A sheet-steel control column has a large service door in its rear wall. Beside the opening only a 68 mm strip of 2 mm sheet is left, and the door hangs on it. This part stiffens that strip from inside.

1. Datum: the column's inside lower corner next to the strip, on top of the floor plate.
2. It stands on the floor plate and ends under a crossbar whose underside is 1,958 mm higher.
3. It lies flat against the rear wall. Between the side wall and the hinges' nuts there is 42 mm of room.
4. The door weighs about 11 kg. Allow for a 100 N pull at mid-height.
5. Sheet, floor plate and crossbar are all weldable steel.
6. 60 a year, painted with the column.

The strip alone is far too soft: 68 x 2³ / 12 gives 45 mm⁴. A square tube welded behind it adds stiffness in both directions and takes little room.

The post is 35 x 35 x 2 mm S235 tube, sawn to 1,958 mm. It fits the 42 mm space with room to set it clear of the hinge nuts. Its second moment of area is 46,000 mm⁴, about a thousand times that of the flat strip. Held only at its ends, it bends 1.6 mm under a 100 N pull at mid-height. The wall, welded along it, will reduce that.

Its 2 mm wall matches the sheet, so both take the same welding heat.

Floor plate and crossbar close the ends. A 4.5 mm hole, 200 mm from one end, lets hot air out during welding; without it the last seam would blow through.

The part in build123d (millimetres):

```python
"""Column post, drawn lying down: x runs up the post from the middle of its lower end, and z points into the column, away from the rear wall."""

from build123d import *

SHEET = 2
VENT_HOLE = 4.5  # vents the post while it is welded
TOP_Z = 2240  # top of the column, above the workshop floor
BASE_Z = 240
CAB_H = TOP_Z - BASE_Z
FLOOR_T = 5
DOOR_T = 35
X = Vector(1, 0, 0)
Z = Vector(0, 0, 1)
CUT = Mode.SUBTRACT


def at(x=0, y=0, z=0, up=Z, along=None):
    """A place whose z points along up; on an upright face its y points to the ceiling."""
    if along is None:
        along = X if abs(up.Z) > 0.5 else Z.cross(up)
    return Location(Plane((x, y, z), x_dir=along, z_dir=up))


def disc(d, z0, z1, points=((0, 0),), face=Location(), mode=Mode.ADD):
    with Locations(*[face * Pos(x, y, (z0 + z1) / 2) for x, y in points]):
        Cylinder(d / 2, abs(z1 - z0), mode=mode)


def pad(w, h, r, z0, z1, points=((0, 0),), face=Location(), mode=Mode.ADD):
    with BuildSketch(mode=Mode.PRIVATE) as outline:
        with Locations(*points):
            RectangleRounded(w, h, r)
    extrude(face * Pos(0, 0, z0) * outline.sketch, z1 - z0, mode=mode)


def holes(d, points, depth, face=Location()):
    """Holes from a face into the metal; on the default face they rise from a plate's underside."""
    disc(d, 0, depth, points, face, CUT)


def box_tube(w, h, wall, length):
    """Square or rectangular tube along x from 0, w across and h high."""
    pad(w, h, 1.5 * wall, 0, length, face=at(up=X))
    pad(w - 2 * wall, h - 2 * wall, 0.5 * wall, 0, length, face=at(up=X), mode=CUT)


with BuildPart() as tube:
    box_tube(DOOR_T, DOOR_T, SHEET, CAB_H - FLOOR_T - SHEET - DOOR_T)
    holes(VENT_HOLE, [(200, 0)], DOOR_T / 2)

result = tube.part
```
